This cap sits on the hub that turns a doner spit, and keeps three balls in place. Heights count from the hub's top face.

- Hub: a spigot 39.9 across and 16 high over a shoulder of 48. Two opposite blind holes of 4.2, 11.5 below the top, take the cap's torque.
- Two 10 mm balls lie on the hub's top, 14 off the axis, on a line square to those holes. They drive the spit's foot and must stay in when the spit is lifted off.
- One 8 mm ball stands on the axis, its centre 6.2 up, and must not fall out.
- The spit's foot has its underside 8 up, with a V-groove 4.1 deep across it for the three balls, and a skirt of 48.4 bore around the cap, which ends 9 below the hub's top.

Turned by a quarter, the cap must roll the two balls into cones in the hub. It carries 22 N·m, and 1,600 N on the centre ball. Hot fat and washing reach it. We need 150 a year.

Everything here is round or drilled, so I turn the cap from stainless 304 and drill it in a jig.

The top is 7 mm thick, which leaves 1 mm under the spit's foot. The drive balls sit in holes of 10.2 drilled from below, which narrow to 9.5 at the very top. The balls stand 3 mm proud but can't come out. The centre ball is pressed into a pocket of 7.97, 4.8 deep. That is past its middle, so it stays. The pocket's floor lies on the hub and passes the 1,600 N straight down.

A skirt with a 40 mm bore centres the cap on the spigot and ends 0.2 above the shoulder, so that the top seats first. Its 4 mm wall takes two M4 set screws, whose points enter the hub's holes. At 22 N·m each bears 22 / (2 × 0.02) = 550 N. Screwed out by 4 mm, until their points are clear of the holes, they let the cap turn.

The model, in FreeCAD:

```python
"""Hub cap. Keeps the drive balls under a lip; the centre ball is pressed in. The hub's top face is at z = 272."""

import math
import FreeCAD as App
import Part
from FreeCAD import Vector

BOTH = (-1, 1)


def tan(degrees):
    return math.tan(math.radians(degrees))


HUB_D = 48
HUB_STEP = 256
HUB_TOP = 272
CAP_TOP = 279
SET_SCREW_Z = 260.5
BALL_X = 14
DRIVE_BALL = 10
CENTRE_BALL = 8
CENTRE_BALL_Z = 278.2
BALL_LIP = 9.5
BALL_BORE = (DRIVE_BALL + 0.2, CAP_TOP - HUB_TOP - 0.5)


def bores(shape, d, points, length, way):
    for point in points:
        shape = shape.cut(Part.makeCylinder(d / 2, length, point, way))
    return shape


def drilled(shape, points, d, depth, way):
    """A blind hole under each seat, ending in the drill's point."""
    for point in points:
        shape = shape.cut(Part.makeCylinder(d / 2, depth, point, way))
        shape = shape.cut(Part.makeCone(d / 2, 0, d / 2 / tan(59), point + way * depth, way))
    return shape


def turned(points):
    """A profile of (radius, z), revolved about z."""
    corners = [Vector(radius, 0, z) for radius, z in points]
    face = Part.Face(Part.makePolygon(corners + corners[:1]))
    return face.revolve(Vector(0, 0, 0), Vector(0, 0, 1), 360)


r, pocket, floor = HUB_D / 2, CENTRE_BALL / 2 - 0.015, CENTRE_BALL_Z - CENTRE_BALL / 2
balls = [Vector(s * BALL_X, 0, HUB_TOP) for s in BOTH]
up = Vector(0, 0, 1)

cap = turned([(20.5, HUB_STEP + 0.2), (r, HUB_STEP + 0.2), (r, CAP_TOP - 1.5), (r - 1.5, CAP_TOP), (pocket, CAP_TOP), (pocket, floor), (0, floor), (0, HUB_TOP), (20, HUB_TOP), (20, HUB_STEP + 0.7)])
cap = bores(cap, BALL_LIP, balls, CAP_TOP - HUB_TOP + 1, up)
cap = drilled(cap, balls, *BALL_BORE, up)
cap = bores(cap, 4, [Vector(0, -r - 1, SET_SCREW_Z)], HUB_D + 2, Vector(0, 1, 0))

result = cap.removeSplitter()
Part.show(result)
```
